- What it is for: the outer side wall of the right-hand box girder in a laser cutter's frame. The girder carries a linear-motor track and is also a fume duct under suction.
- Below: a sole plate with its top at z = 105, from y = 130 to 6500.
- Above: a top plate with its underside at z = 995, from y = 130 to 6920.
- Inside: six cross ribs butt against it. No duct, cable or drive passes through this wall.
- The frame isn't anchored, and the motors push it with up to 16.8 kN. It needs weight, and the four side walls together should bring at least 4 t.
- 40 a year.

Weight and tightness decide this wall more than strength does. I cut it from 25 mm S235 plate, which makes it about 1160 kg. Four walls of that order give roughly 4.6 t, more than the 4 t asked for.

The plate fills the height between sole and top plate, 890 mm, so both long edges can be welded shut against the suction. The sole ends at y = 6500 but the top plate runs on to 6920. Behind the sole there is nothing to weld a lower edge to, so the outline steps up to z = 440 there and only carries the top plate's end.

Nothing passes through, so it has no holes. Laser cutting gives the whole outline in one operation, and no machining follows.

The model, in OpenSCAD:

```openscad
// Right outer web.

$fn = 96;

girder_y = [130, 6920];
sole_end = 6500;
sole_z = [80, 105];
web_t = 25;
web_top = 995;
web_step = 440;

// The outline of all four girder webs; the rear end is stepped over the floor.
module web() {
    rotate([90, 0, 90])
        linear_extrude(height = web_t, center = true)
            polygon([
                [girder_y[0], sole_z[1]],
                [sole_end, sole_z[1]],
                [sole_end, web_step],
                [girder_y[1], web_step],
                [girder_y[1], web_top],
                [girder_y[0], web_top]
            ]);
}

web();
```
